The swinging guide that presses cable into a trench weighs about 200 kg and is built from two parallel walls of 5 mm steel. When it is fitted or removed it hangs from a two-leg sling. One part has to offer the sling its two points and hold the walls apart.

Requirements:
- The walls' inner faces are 340 mm apart.
- The sling points lie 120 mm each side of the middle, 70 mm above the walls' top edges.
- Shackle pins are 25 mm in diameter, and the shackles need room between the two points.
- Either point alone must carry the whole guide at twice its weight, 3.9 kN.
- It stays on the guide in sea water.
- Two are made each year.

Two sling points and a spacer can be one flat part: a 15 mm S355 plate standing across the guide, laser-cut and welded to both walls.

Its lower part is 340 mm wide and meets each wall over a height of 95 mm, which ties them where the sling pulls. Two ears rise from it. Each is rounded to 32 mm about a 26 mm hole, so 19 mm of metal surrounds the shackle pin. With the whole guide on one ear, 3,900/(2 × 19 × 15) gives 7 MPa; the thickness is there for the shackle to bear on and for stiffness, not for strength.

Between the ears the edge dips in a hollow of 80 mm radius, which gives the shackles their room. The plate is still 85 mm deep there.

Two points hold the guide level only if they lie above its centre of gravity. With the plate 1,500 mm from the hinge pin, the centre of gravity would lie about 270 mm nearer the hinge than the plate and only 250 mm below the holes. Once the hinge pin was out, the hinge end would drop until the guide hung at roughly 45°. So the plate is welded in 280 mm nearer the hinge, 1,220 mm from the pin's axis along the guide, with its holes still 70 mm above the walls' top edges. They lie above the centre of gravity there, and the two-leg sling holds the guide level to within a few degrees. A guide whose plate still sits 1,500 mm from the pin mustn't be lifted by these two points alone with the hinge pin out. The model below shows the plate alone, not its place along the guide.

CAD program (CadQuery, mm):

```python
"""Lift plate. The origin is midway between the sling holes, with y up; the walls' top edges are at y = -70.

It is welded in 1220 from the hinge pin's axis, so that its holes lie above the guide's centre of gravity.
"""

from math import acos, atan2, cos, degrees, dist, radians, sin
import cadquery as cq

TROUGH_R = 175
TROUGH_T = 5
LIFT_EARS = 120
LUG_T = 15
EAR_R = 32
HOLLOW_R = 80


def polar(r, angle, centre=(0, 0)):
    return centre[0] + r * cos(radians(angle)), centre[1] + r * sin(radians(angle))


def mirrored(point):
    return -point[0], point[1]


TROUGH_IN = TROUGH_R - TROUGH_T

# where the straight edges touch the right ear and the hollow
ear = (LIFT_EARS, 0)
corner = (TROUGH_IN, -70)
outer = degrees(atan2(ear[1] - corner[1], ear[0] - corner[0]) - acos(-EAR_R / dist(corner, ear)))
inner = 180 - degrees(acos((EAR_R + HOLLOW_R) / LIFT_EARS))

ear_out = polar(EAR_R, outer, ear)
ear_top = polar(EAR_R, (outer + inner) / 2, ear)
ear_in = polar(EAR_R, inner, ear)
hollow_end = polar(-HOLLOW_R, inner)

# ties the walls together, and has the eyes by which the guide is slung
plate = (
    cq.Workplane("XY")
    .moveTo(-TROUGH_IN, -165)
    .lineTo(TROUGH_IN, -165)
    .lineTo(*corner)
    .lineTo(*ear_out)
    .threePointArc(ear_top, ear_in)
    .lineTo(*hollow_end)
    .threePointArc((0, -HOLLOW_R), mirrored(hollow_end))
    .lineTo(*mirrored(ear_in))
    .threePointArc(mirrored(ear_top), mirrored(ear_out))
    .lineTo(*mirrored(corner))
    .close()
    .pushPoints([(-LIFT_EARS, 0), (LIFT_EARS, 0)])
    .circle(26 / 2)
    .extrude(LUG_T / 2, both=True)
)

result = plate
```
